- Job: close the underside of a small servo and back its circuit board. Heights are from the finished base, y from the middle, lead end positive.
- The case above has its rim at 3.1, 19.83 x 39.83 outside and about 17.9 x 37.9 inside. On each long side two ledges, 0.9 thick at the rim, stand at y = -0.85 and 10.4.
- Four 2 mm screws at (±7.8, ±17.8) clamp the case through this part. Their heads, 3.4 dia x 1.1, may not stand below the base.
- The board, 15.8 x 36.8 with 3.6 x 4.1 cut from each corner to pass the screws, has its underside at 2.3 and a foam pad beneath it.
- Motor tags reach down to 1.6 at (±5.8, -10.15).
- The end wall of the case has a notch for the lead's grommet, 7 wide at the rim and 6 at height 4.55. It must be closed up to there.
- 50,000 a year.

The screw heads set the corners: reliefs 1.1 deep bring them flush with the base, and the seats behind them keep 2.0 mm of material for the clamp load. Between the seats the floor is 1.2 thick, which leaves 0.4 under the motor tags and 1.1 under the board for the foam.

I mould it in PA6-GF30 as a shallow tray with walls of 1.05. It parts just under the rim and is gated at the lead end, so the base stays flat.

Two lips, 0.8 thick, rise 0.9 above the seam and enter between the ledges of the case; they locate the cover in both directions before the screws go in. A tapered tongue at the end, 6.9 wide at the rim and 5.9 at its top, fills the notch and shuts the grommet in.

CAD program (FreeCAD, mm):

```python
"""Bottom cover."""

import math
import FreeCAD as App
import Part
from FreeCAD import Vector

CASE_L = 40.2
CASE_W = 20.2
CORNER_R = 1.5
DRAFT, SHORT_DRAFT = 0.5, 1.5  # deep walls, short walls
LOW_SEAM, HIGH_SEAM, SEAM_BREAK = 3.1, 24.5, 0.15
RELIEF_H, RELIEF_R, RELIEF_EDGE_R, BASE_R = 1.1, 2.3, 0.4, 1  # corner reliefs for the screw heads; the edge of the base
TAB_DRAFT = 3
OUTPUT_Y = 10.4
MOTOR_CENTRES, OUTPUT_CENTRES = 9.15, 11.4  # motor and output shaft, each from the gear pin that stands between them


def lean(height, angle=DRAFT):
    """How far a drafted or bevelled face moves over a height."""
    return height * math.tan(math.radians(angle))


MIDDLE_Y = OUTPUT_Y - OUTPUT_CENTRES
MOTOR_Y = MIDDLE_Y - MOTOR_CENTRES
PLAY = 0.1
LEAD_IN = 0.3
INSIDE_R = 0.4
DECK_Z = 22.9
DECK_T = 1.3
DECK_UNDER_Z = DECK_Z - DECK_T
MOTOR_D = 17
BASE_WALL = 1.05
BASE_FLOOR = 1.2
LIP_T, LIP_H = 0.8, 0.9
BASE_SEAT_R = 3.2
RIB_T = 1.2
PARTITION_Y = MOTOR_Y + MOTOR_D / 2 + 2 * PLAY + RIB_T / 2
PARTING_Z = HIGH_SEAM - SEAM_BREAK
FOOT_W, FOOT_L = (size - 2 * lean(PARTING_Z - LOW_SEAM) for size in (CASE_W, CASE_L))
SCREW_X = 7.8
SCREW_Y = 17.8
SCREW_CLEAR_D = 2.2
LEAD_Z = 5.8
GROMMET_Y = FOOT_L / 2 - BASE_WALL / 2
NOTCH_W = 6
NOTCH_H = 2.5
NOTCH_MOUTH = 7
NOTCH_Z = LEAD_Z - NOTCH_H / 2


def rounded_rectangle(width, length, radius, centre):
    """A level outline with rounded corners."""
    x, y = width / 2 - radius, length / 2 - radius
    arcs = [
        Part.makeCircle(radius, centre + Vector(dx, dy, 0), Vector(0, 0, 1), start, start + 90)
        for dx, dy, start in ((x, y, 0), (-x, y, 90), (-x, -y, 180), (x, -y, 270))
    ]
    edges = []
    for arc, following in zip(arcs, arcs[1:] + arcs[:1]):
        edges.append(arc)
        edges.append(Part.makeLine(arc.valueAt(arc.LastParameter), following.valueAt(following.FirstParameter)))
    return Part.Wire(edges)


def corner_blocks(z, radius, size=9):
    """Outlines of four blocks that fill the corners of the case, rounded about the screws."""
    x, y = SCREW_X - radius + size / 2, SCREW_Y - radius + size / 2
    return [rounded_rectangle(size, size, radius, Vector(i * x, j * y, z)) for i in (-1, 1) for j in (-1, 1)]


room_w, room_l = FOOT_W - 2 * BASE_WALL, FOOT_L - 2 * BASE_WALL
lip_y = (OUTPUT_Y + PARTITION_Y) / 2
lip_l = OUTPUT_Y - PARTITION_Y - RIB_T + 2 * lean(DECK_UNDER_Z - LOW_SEAM) - 2 * PLAY

# Tray with a relief for a screw head in each corner
waist_z = LOW_SEAM - SEAM_BREAK
waist_r = CORNER_R - lean(PARTING_Z - LOW_SEAM)
base, waist, rim = (
    rounded_rectangle(FOOT_W - 2 * inset, FOOT_L - 2 * inset, waist_r - inset, Vector(0, 0, z))
    for z, inset in ((0, lean(waist_z)), (waist_z, 0), (LOW_SEAM, SEAM_BREAK))
)
cover = Part.makeLoft([base, waist], True, True)
cover = cover.makeFillet(BASE_R, [e for e in cover.Edges if e.CenterOfMass.z < 0.01])
cover = cover.fuse(Part.makeLoft([waist, rim], True, True)).removeSplitter()

flare = lean(RELIEF_H, TAB_DRAFT)
reliefs = [
    Part.makeLoft([low, high], True, True)
    for low, high in zip(corner_blocks(0, RELIEF_R + flare, 9 + 2 * flare), corner_blocks(RELIEF_H, RELIEF_R))
]
cover = cover.cut(reliefs).removeSplitter()
relief_edges = [
    e for e in cover.Edges
    if abs(e.CenterOfMass.z - RELIEF_H) < 0.01
    and (abs(e.CenterOfMass.x) > FOOT_W / 2 - CORNER_R / 2 or abs(e.CenterOfMass.y) > FOOT_L / 2 - CORNER_R / 2)
]
cover = cover.makeFillet(RELIEF_EDGE_R, relief_edges)

# Room for the board, between four screw seats
room_h = LOW_SEAM - BASE_FLOOR
room = Part.makeBox(room_w, room_l, room_h, Vector(-room_w / 2, -room_l / 2, BASE_FLOOR))
seats = [Part.Face(outline).extrude(Vector(0, 0, room_h)) for outline in corner_blocks(BASE_FLOOR, BASE_SEAT_R)]
room = room.cut(seats).removeSplitter()
room = room.makeFillet(INSIDE_R, [e for e in room.Edges if e.CenterOfMass.z < BASE_FLOOR + 0.01])
cover = cover.cut(room)
holes = [
    Part.makeCylinder(SCREW_CLEAR_D / 2, LOW_SEAM - RELIEF_H, Vector(x, y, RELIEF_H))
    for x in (-SCREW_X, SCREW_X)
    for y in (-SCREW_Y, SCREW_Y)
]
cover = cover.cut(holes).removeSplitter()

# Two lips that enter between the ledges of the middle case
lips = []
for x in (-room_w / 2, room_w / 2 - LIP_T):
    lip = Part.makeBox(LIP_T, lip_l, room_h + LIP_H, Vector(x, lip_y - lip_l / 2, BASE_FLOOR))
    lips.append(lip.makeChamfer(LEAD_IN, [e for e in lip.Edges if e.CenterOfMass.z > LOW_SEAM + LIP_H - 0.01]))
cover = cover.fuse(lips).removeSplitter()

# Tongue that closes the notch under the grommet
sections = []
tongue_y = GROMMET_Y - SEAM_BREAK / 2
for z, width, draft in ((LOW_SEAM, NOTCH_MOUTH, 0), (NOTCH_Z, NOTCH_W, lean(NOTCH_Z - LOW_SEAM, SHORT_DRAFT))):
    x, y = (width - PLAY) / 2, (BASE_WALL - SEAM_BREAK) / 2 - draft
    corners = [Vector(i * x, tongue_y + j * y, z) for i, j in ((-1, -1), (1, -1), (1, 1), (-1, 1))]
    sections.append(Part.makePolygon(corners + corners[:1]))
cover = cover.fuse(Part.makeLoft(sections, True, True)).removeSplitter()

result = cover
Part.show(result)
```
